A robot's wrist, with tool and payload about 1 kg, hangs on one side of a plate and pitches on this spindle. From the wrist's face as zero, the plate lies between 4 and 17 mm and holds a 6802 bearing (15 x 24 x 5) flush in each face; a belt pulley 14 mm long follows from 17 on, and the wrist offers a 14.2 mm pilot hole and four M3 threads on a 28 mm circle. The weight acts 27 mm inside the wrist's face, the pulley brings up to 1.65 N m, and the leads of the wrist's motor and switch must pass along the axis with their plugs on, up to 7 x 3.6 mm across. Two are made a year.

The plugs decide the bore: 7 x 3.6 measures 7.9 across its corners, so it is 10. A 15 mm journal round it leaves a 2.5 mm wall. The torque gives 1650 / 532 mm3 = 3 MPa in the plain tube, so aluminium 6061 will do.

Between wrist and plate there are only 4 mm. The flange is 3.5 thick and its screws are countersunk. A collar of 17.6 diameter fills the last 0.5 and touches only the bearing's inner ring.

The bearings' centres are 8 mm apart, and the weight acts 33.5 from the nearer one. With the axis level, that one carries 10 x (33.5 + 8) / 8 = 52 N from the weight. Even several times that, with the belt's pull and the tool held out sideways, is light work for a 6802.

Beyond the plate a flat 1 deep drives the pulley. A circlip groove from 31.5 to 32.6 holds pulley and bearings together. The pulley pushes the 1 mm clip against the groove's outer wall, which puts the clip's inner face at 31.6; the pulley ends at 31, so shims of 0.5 and 0.1 take up the end play. Journal, groove and bore are turned in one chucking; flat and countersinks are milled.

CAD program (build123d, mm):

```python
"""Pitch spindle. z = 0 is the face that seats on the wrist housing."""

import math
from build123d import *

Z = Vector(0, 0, 1)
UP = (Align.CENTER, Align.CENTER, Align.MIN)
CUT = Mode.SUBTRACT


def polar(r, angle):
    return r * math.cos(math.radians(angle)), r * math.sin(math.radians(angle))


def ring(d, angles=(45, 135, 225, 315)):
    return [polar(d / 2, a) for a in angles]


def on_z(points, z):
    return [(x, y, z) for x, y in points]


CLEAR = {2: 2.5, 3: 3.4, 4: 4.5, 5: 5.5}  # clearance holes
SLIDE = 0.02  # by which a journal is under its bearing's bore
LEAD_IN = 0.5
SIDE_PLATE_Y = (31, 44)
PITCH_D = 15
PITCH_BORE = 10
PITCH_FLANGE = 38
PITCH_FLANGE_T = 3.5
PITCH_PILOT = 14
PITCH_BOLTS, PITCH_CLIP, PITCH_PULLEY_L, PITCH_FLAT = ring(28), (14.3, 1), 14, 1
PITCH_SHIM = (21, 0.5)
WRIST = 54


def facing(point, way, x=None):
    """The place at a point whose z points that way."""
    return Plane(origin=point, x_dir=x, z_dir=way).location


def block(xs, ys, zs, mode=Mode.ADD):
    with Locations(Vector(*[sum(s) / 2 for s in (xs, ys, zs)])):
        Box(*[abs(s[1] - s[0]) for s in (xs, ys, zs)], mode=mode)


def boss(points, way, d, length, mode=Mode.ADD):
    with Locations(*[facing(p, way) for p in points]):
        Cylinder(d / 2, length, align=UP, mode=mode)


def bore(points, way, d, depth):
    boss(points, way, d, depth, CUT)


def lead_in(point, way, d):
    with Locations(facing(point, way)):
        Cone(d / 2 + LEAD_IN, d / 2, LEAD_IN, align=UP, mode=CUT)


def seat(point, way, d, depth):
    bore([point], way, d, depth)
    lead_in(point, way, d)


def turned(outline, mode=Mode.ADD):
    """Revolves corners (diameter, z) about z."""
    with BuildSketch(mode=Mode.PRIVATE) as half:
        Polygon(*[(d / 2, z) for d, z in outline], align=None)
    revolve(Plane.XZ * half.sketch, axis=Axis.Z, mode=mode)


def clip_groove(z, d, clip, way):
    """Corners of a DIN 471 groove that starts at z and runs along way, 0.1 wider than the clip; the loaded clip lies against its far wall."""
    corners = [(d, z), (clip[0], z), (clip[0], z + way * (clip[1] + 0.1)), (d, z + way * (clip[1] + 0.1))]
    return corners[::way]


PITCH_SHOULDER, PITCH_SEAT = SIDE_PLATE_Y[0] - WRIST / 2, SIDE_PLATE_Y[1] - WRIST / 2
PITCH_GROOVE, PITCH_JOURNAL = PITCH_SEAT + PITCH_PULLEY_L + PITCH_SHIM[1], PITCH_D - SLIDE
PITCH_L = PITCH_GROOVE + 3
PITCH_OUTLINE = [(PITCH_PILOT - 1, -1.5), (PITCH_PILOT, -1), (PITCH_PILOT, 0), (PITCH_FLANGE, 0), (PITCH_FLANGE, PITCH_FLANGE_T), (PITCH_D + 2.6, PITCH_FLANGE_T), (PITCH_D + 2.6, PITCH_SHOULDER),
                 (PITCH_JOURNAL, PITCH_SHOULDER), *clip_groove(PITCH_GROOVE, PITCH_JOURNAL, PITCH_CLIP, 1), (PITCH_JOURNAL, PITCH_L - LEAD_IN), (PITCH_D - 1, PITCH_L)]
SINK_D = 6.8  # countersink for ISO 10642 M3


def countersink(points, way, depth):
    bore(points, way, CLEAR[3], depth)
    with Locations(*[facing(p, way) for p in points]):
        Cone(SINK_D / 2, CLEAR[3] / 2, (SINK_D - CLEAR[3]) / 2, align=UP, mode=CUT)


with BuildPart() as spindle:
    turned([(0, -1.5), *PITCH_OUTLINE, (0, PITCH_L)])
    seat((0, 0, PITCH_L), -Z, PITCH_BORE, PITCH_L + 1.5)
    block((-PITCH_D, PITCH_D), (PITCH_D / 2 - PITCH_FLAT, PITCH_D), (PITCH_SEAT + 1, PITCH_L), CUT)
    countersink(on_z(PITCH_BOLTS, PITCH_FLANGE_T), -Z, PITCH_FLANGE_T)

result = spindle.part
```
